The elbow of a robot is driven by a servo motor through one pair of spur gears. This is the gear on the motor.

Lengths are from the motor's mounting face:
- The shaft is 14 mm thick, from a shoulder at 5 mm to its end at 35 mm. It has a 5 × 5 mm parallel key, seated 3 mm deep, and an M4 thread in its end for a washer of 18 mm.
- The mating gear has 78 teeth of module 1.25 and 20° pressure angle. Its teeth lie from 22 to 34 mm, and its axis is 62.5 mm away.
- The housing leaves a round room of 40 mm.
- Torque is 4 N m in steady use and 12 N m at peak, either way, at up to 3,400 rpm, in grease.
- Our shop cannot grind tooth flanks.
- Yearly need: 400.

The centre distance settles the teeth: 2 × 62.5 / 1.25 = 100 in all, less 78, leaves 22. They run from 21 to 36 mm and so cover the mating gear with 1 and 2 mm to spare.

At 12 N m the tooth force is 12 / 0.01375 = 870 N. Over 12 mm of shared width this is about 175 MPa at the tooth root. The flanks see an estimated 760 MPa, which needs a hard surface. As they cannot be ground, the teeth are finish-hobbed on the ground bore in tempered 42CrMo4, and the gear is then nitrided, which hardly moves them.

A hub fills the length back to the shaft's shoulder. At 24 mm it is just below the root circle of 24.4, so the hob runs out over it freely. The keyway is broached through the whole length and leaves 2.8 mm of hub above it. The gear ends 1 mm beyond the shaft, so the end washer clamps the gear and not the shaft.

CAD program (build123d, mm):

```python
"""J3 pinion."""

import math
from functools import cache
from typing import NamedTuple
from build123d import *

FLOOR = Location()
LEAD_IN = 0.5
BACKLASH = 0.025  # of the module, off each gear's teeth
PITCH = {3: 0.5, 4: 0.7, 5: 0.8, 6: 1, 8: 1.25, 10: 1.5, 12: 1.75, 20: 1.5}
CLEARANCE = {3: 3.4, 4: 4.5, 5: 5.5, 6: 6.6, 8: 9, 10: 11, 12: 13.5}
HEAD = {3: 5.5, 4: 7, 5: 8.5, 6: 10, 8: 13, 10: 16, 12: 18}  # ISO 4762
COUNTERBORE = {3: 6.5, 4: 8, 5: 10, 6: 11, 8: 14, 10: 18, 12: 20}
SOCKET = {3: 2.5, 4: 3, 5: 4, 6: 5, 8: 6, 10: 8, 12: 10}
WASHERED, WASHER, WASHER_SEAT = "ISO10644", (18, 2), 20  # M10 with a captive hardened washer, where the head bears on cast aluminium
KEYS = {9: (3, 3, 1.8), 12: (4, 4, 2.5), 14: (5, 5, 3), 22: (6, 6, 3.5)}  # DIN 6885 by shaft: width, height, depth in the shaft
CENTRE = ((0, 0),)
PLANES = {"X": Plane.YZ, "Y": Plane.XZ, "Z": Plane.XY}


def sign(up):
    return 1 if up[0] == "+" else -1


def way(up):
    return Vector(*(sign(up) * (axis == up[1]) for axis in "XYZ"))


def level(axis, at):
    return PLANES[axis].offset(-at if axis == "Y" else at)


def spot(up, at, place=(0, 0), turn=0):
    """The location at a place on a level, with its z toward up and its x turned by turn in that level."""
    plane = level(up[1], at)
    origin = plane.from_local_coords(place)
    return Plane(origin, plane.from_local_coords(polar(1, turn, place)) - origin, way(up)).location


def polar(radius, angle, centre=(0, 0)):
    return centre[0] + radius * math.cos(math.radians(angle)), centre[1] + radius * math.sin(math.radians(angle))


def circle_of(count, d, first=0, centre=(0, 0)):
    return tuple(polar(d / 2, first + 360 * k / count, centre) for k in range(count))


def oblong(u0, u1, v0, v1, r=0):
    return [(u0, v0, r), (u1, v0, r), (u1, v1, r), (u0, v1, r)]


def outline(corners):
    """A face from corners (u, v) or (u, v, radius)."""
    points, bends = [Vector(c[0], c[1]) for c in corners], []
    for k, corner in enumerate(corners):
        p, r = points[k], corner[2] if len(corner) > 2 else 0
        a, b = (points[k - 1] - p).normalized(), (points[(k + 1) % len(points)] - p).normalized()
        half = math.radians(a.get_angle(b)) / 2
        bends.append((p + a * (r / math.tan(half)), p + (a + b).normalized() * (r / math.sin(half) - r), p + b * (r / math.tan(half))) if r else (p,))
    edges = []
    for before, bend in zip(bends[-1:] + bends, bends):
        if (bend[0] - before[-1]).length > 1e-6:
            edges.append(Edge.make_line(before[-1], bend[0]))
        if len(bend) == 3:
            edges.append(Edge.make_three_point_arc(*bend))
    face = Face(Wire(edges))
    return face if face.normal_at().Z > 0 else Face(Wire([e.reversed() for e in reversed(edges)]))


def prism(axis, a, b, corners):
    return Solid.extrude(level(axis, a) * outline(corners), way("+" + axis) * (b - a))


class Turned(NamedTuple):
    """A round piece: along its axis a level, a diameter, a level and so on, outside and inside."""
    axis: str
    outer: tuple
    inner: tuple = ()
    edge: float = LEAD_IN

    def line(self, inside=False):
        """(radius, level) along the outside or the bore, with a chamfer on each edge that stands out."""
        sizes, out = (self.inner, -1) if inside else (self.outer, 1)
        if not sizes:
            return [(0, self.outer[0]), (0, self.outer[-1])]
        radii, points = [d / 2 for d in sizes[1::2]], []
        for k, (r, a, b) in enumerate(zip(radii, sizes[::2], sizes[2::2])):
            proud = [self.edge and (not 0 <= n < len(radii) or (r - radii[n]) * out > 2.6 * self.edge) for n in (k - 1, k + 1)]
            points += [(r - out * self.edge, a), (r, a + self.edge)] if proud[0] else [(r, a)]
            points += [(r, b - self.edge), (r - out * self.edge, b)] if proud[1] else [(r, b)]
        return points


def revolved(sizes, mode=Mode.ADD):
    section = spot("+" + sizes.axis, 0) * (Plane.XZ * outline(sizes.line() + sizes.line(inside=True)[::-1]))
    revolve(section, Axis((0, 0, 0), way("+" + sizes.axis)), mode=mode)


class Pocket(NamedTuple):
    """behind: cut from the far side, through a bore at its middle; root: the radius between floor and walls."""
    up: str
    top: float
    floor: float
    corners: list
    behind: bool = False
    root: float = 0

    def cutters(self):
        room = prism(self.up[1], self.floor, self.top, self.corners)
        return [room.fillet(self.root, min(room.faces(), key=lambda f: f.center().dot(way(self.up))).edges()) if self.root else room]


class Seat(NamedTuple):
    """A round recess with a flat floor. fit: an H7 bore with a lead-in; spigot: the diameter left standing in it; behind: cut from the far side."""
    up: str
    top: float
    floor: float
    d: float
    places: tuple = CENTRE
    fit: bool = False
    spigot: float = 0
    behind: bool = False

    def cutters(self):
        r, depth, inner = self.d / 2, abs(self.top - self.floor), self.spigot / 2
        mouth = [(r, -LEAD_IN), (r + LEAD_IN, 0)] if self.fit and not inner else [(r, 0)]
        nose = [(inner - LEAD_IN, 0), (inner, -LEAD_IN)] if self.fit and inner else [(inner, 0)]
        return sunk([(inner, -depth), (r, -depth), *mouth, *nose], self)


class Hole(NamedTuple):
    """A drilled hole. tap: the depth of its thread; sink: the diameter of its countersink; ream: the depth that is reamed to the fit; frame: that of a slanted face."""
    up: str
    top: float
    depth: float
    d: float
    places: tuple = CENTRE
    tap: float = 0
    sink: float = 0
    ream: float = 0
    fit: str = "H7"
    frame: Location = FLOOR
    point: int = 140  # the drill's angle

    @property
    def drill(self):
        return round(self.d - PITCH[self.d] + 0.01, 1) if self.tap else round(self.d - 0.2, 1) if self.ream else self.d

    def cutters(self):
        r, core, wide = self.d / 2, self.drill / 2, self.tap or self.ream
        step = [(core, -wide), (r, -wide)] if wide else []
        mouth = [(r, r - self.sink / 2), (self.sink / 2, 0)] if self.sink else [(r, 0)]
        return [self.frame * cutter for cutter in sunk([(0, -self.depth - core / math.tan(math.radians(self.point / 2))), (core, -self.depth), *step, *mouth, (0, 0)], self)]


def sunk(section, feature):
    cutter = Solid.revolve(Plane.XZ * outline(section), 360, Axis.Z)
    return [spot(feature.up, feature.top, place) * cutter for place in feature.places]


class Screws(NamedTuple):
    """A pattern of screws whose heads bear on a level and point toward up; grip is the thickness that they pass through."""
    up: str
    at: float
    places: tuple
    size: int
    length: int
    grip: float
    kind: str = "ISO4762"

    def holes(self, sunk_by=0):
        through = Hole(self.up, self.at, self.grip + 0.5, CLEARANCE[self.size], self.places, sink=2.24 * self.size * (self.kind == "ISO10642"))
        return [Seat(self.up, self.at + sign(self.up) * sunk_by, self.at, WASHER_SEAT if self.kind == WASHERED else COUNTERBORE[self.size], self.places), through] if sunk_by else [through]

    def spotfaced(self, depth):
        """The holes of a cover, drilled from its joint face."""
        back = "+-"[sign(self.up) > 0] + self.up[1]
        return [Hole(back, self.at - sign(self.up) * self.grip, self.grip + 0.5, CLEARANCE[self.size], self.places), self.holes(depth)[0]]

    def tapped(self, depth=None):
        depth = depth or math.ceil(self.length - self.grip + 2 * PITCH[self.size])
        return Hole(self.up, self.at - sign(self.up) * self.grip, math.ceil(depth + 2 * PITCH[self.size]), self.size, self.places, tap=depth)

    def port(self, depth, sunk_by=0):
        """The thread of a plug, and the passage that is drilled on behind it."""
        return Hole(self.up, self.at + sign(self.up) * sunk_by, depth, self.size, self.places, tap=sunk_by + self.length + 6)

    def about(self, centre):
        return self._replace(places=tuple((u + centre[0], v + centre[1]) for u, v in self.places))

    def at_spot(self, where, up):
        """The pattern of a bracket, on the piece that carries it."""
        points = [(where * Pos(*place, self.at)).position for place in self.places]
        return self._replace(up=up, at=points[0].dot(way("+" + up[1])), places=tuple(tuple(PLANES[up[1]].to_local_coords(p))[:2] for p in points))

    def fitted(self, *frames):
        return [frame * spot(self.up, self.at, place) * make_screw(self.kind, self.size, self.length) for frame in frames for place in self.places]


@cache
def make_screw(kind, size, length):
    r, tip, head = size / 2, min(0.12 * size, 0.6), HEAD[size] / 2
    rim, t = (WASHER[0] / 2, WASHER[1]) if kind == WASHERED else (head, 0)
    cap = [(head, t), (head, t + 0.9 * size), (head - 0.09 * size, t + size), (0, t + size)]
    top = {"ISO4762": [(r, 0), *cap], WASHERED: [(r, 0), (rim, 0), (rim, t), *cap], "ISO10642": [(r, -0.62 * size), (1.12 * size, 0), (0, 0)], "ISO4026": [(r, 0), (0, 0)]}[kind]
    flats, depth = (SOCKET[size], 0.55 * size) if kind in ("ISO4762", WASHERED) else (size / 2, 0.39 * size)
    with BuildPart() as screw:
        revolve(Plane.XZ * outline([(0, t - length), (r - tip, t - length), (r, t + tip - length), *top]), Axis.Z)
        with BuildSketch(Plane.XY.offset(top[-1][1])):
            RegularPolygon(flats / 2, 6, major_radius=False)
        extrude(amount=-depth, mode=Mode.SUBTRACT)
    return screw.part


class Teeth(NamedTuple):
    """Involute spur teeth, 20 degrees, between two levels; one tooth lies on the first axis across."""
    module: float
    count: int
    a: float
    b: float

    @property
    def tip(self):
        return self.module * (self.count + 2)


def toothed(axis, teeth):
    pitch = teeth.module * teeth.count / 2
    base, root, top = pitch * math.cos(math.radians(20)), pitch - 1.25 * teeth.module, pitch + 1.1 * teeth.module
    involute = lambda r: math.degrees(math.tan(math.acos(base / r)) - math.acos(base / r))
    half_gap = lambda r: 90 / teeth.count + math.degrees(BACKLASH / teeth.count) + involute(max(r, base)) - involute(pitch)
    radii = [max(base, root), (max(base, root) + top) / 2, top]
    with BuildSketch(level(axis, teeth.a), mode=Mode.PRIVATE) as gaps:
        with BuildLine():
            for side in (1, -1):
                ThreePointArc(*(polar(r, side * half_gap(r)) for r in radii))
                if root < base:
                    Line(*(polar(r, side * half_gap(r)) for r in (root, base)))
            for r in (root, top):
                ThreePointArc(*(polar(r, side * half_gap(r)) for side in (1, 0, -1)))
        make_face()
    gap = Solid.extrude(gaps.sketch.face(), way("+" + axis) * (teeth.b - teeth.a))
    add([gap.rotate(Axis((0, 0, 0), way("+" + axis)), 360 * (k + 0.5) / teeth.count) for k in range(teeth.count)], mode=Mode.SUBTRACT, clean=False)


def keyway_top(d):
    return d / 2 + KEYS[d][1] - KEYS[d][2] + 0.2


def keyway(axis, a, b, d):
    add(prism(axis, a, b, oblong(0, keyway_top(d), -KEYS[d][0] / 2, KEYS[d][0] / 2)), mode=Mode.SUBTRACT)


def key_seat(axis, a, b, d):
    """The seat of a parallel key, on the side of the first axis across."""
    half, depth = KEYS[d][0] / 2, KEYS[d][2]
    return Pocket("+Y", d / 2, d / 2 - depth, oblong(a, b, -half, half, half)) if axis == "X" else Pocket("+X", d / 2, d / 2 - depth, oblong(-half, half, a, b, half))


class ORing(NamedTuple):
    """An O-ring in the groove of a face that looks toward up."""
    up: str
    at: float
    bore: float
    cord: float

    def groove(self):
        return Seat(self.up, self.at, self.at - sign(self.up) * 0.8 * self.cord, self.bore + 2.3 * self.cord, spigot=self.bore - 0.3 * self.cord)

    def fitted(self, *frames):
        return [frame * spot(self.up, self.at - sign(self.up) * 0.4 * self.cord) * make_o_ring(self.bore, self.cord) for frame in frames]


@cache
def make_o_ring(bore, cord):
    with BuildPart() as ring:
        Torus((bore + cord) / 2, cord / 2)
    return ring.part


class Servo(NamedTuple):
    frame: int
    flange: int  # thickness
    body: int  # across the flats
    length: int  # without the encoder's cap
    cap: int
    pilot: int
    pilot_h: float
    pcd: int
    screw: tuple  # size, length
    shaft: int
    shoulder: int
    shaft_end: int
    end_screw: int
    cord: float

    def screws(self, up="-Z", at=0, centre=(0, 0), turn=0):
        return Screws(up, at + sign(up) * self.flange, circle_of(4, self.pcd, 45 + turn, centre), *self.screw, self.flange)

    @property
    def corners(self):
        """Across the body's cut corners."""
        return self.pcd - HEAD[self.screw[0]] - 2

    @property
    def key(self):
        return key_seat("Z", self.shoulder + 3, self.shaft_end - 2, self.shaft)

    @property
    def o_ring(self):
        return ORing("+Z", 0, self.pilot + 3, self.cord)

    @property
    def washer(self):
        return self.end_screw + 0.3, self.shaft + 4, 1.5

    @property
    def retainer(self):
        return Screws("+Z", self.shaft_end + 2.5, CENTRE, self.end_screw, {3: 8, 4: 10, 6: 16}[self.end_screw], 2.5)

    @property
    def brake(self):
        """The levels of the brake, against the rear wall."""
        return 5 - self.length, 5 - round(0.78 * self.length)

    @property
    def sockets(self):
        """Mouth and way out of the power socket and of the encoder socket."""
        if self.frame > 100:
            return [((self.body / 2 + 3 + SOCKET_NECK, 0, z - self.length), (1, 0, 0)) for z in (20, -24)]
        return [((self.body / 2 + 6, y, -self.flange - 20), (0, 0, -1)) for y in (-8, 8)]


SOCKET_NECK = 8
ELBOW_MOTOR = Servo(80, 9, 80, 165, 30, 70, 3, 90, (5, 20), 14, 5, 35, 4, 1.5)


def pinion_sizes(motor, teeth, hub):
    return Turned("Z", (motor.shoulder, hub, teeth.a, teeth.tip, teeth.b), (motor.shoulder, motor.shaft, teeth.b))


J3_PINION = Teeth(1.25, 22, 21, 36)
J3_PINION_SIZES = pinion_sizes(ELBOW_MOTOR, J3_PINION, 24)
sizes = J3_PINION_SIZES
teeth = J3_PINION

with BuildPart() as gear:
    revolved(sizes)
    toothed(sizes.axis, teeth)
    keyway(sizes.axis, sizes.inner[0], sizes.inner[-1], sizes.inner[1])

result = gear.part
```
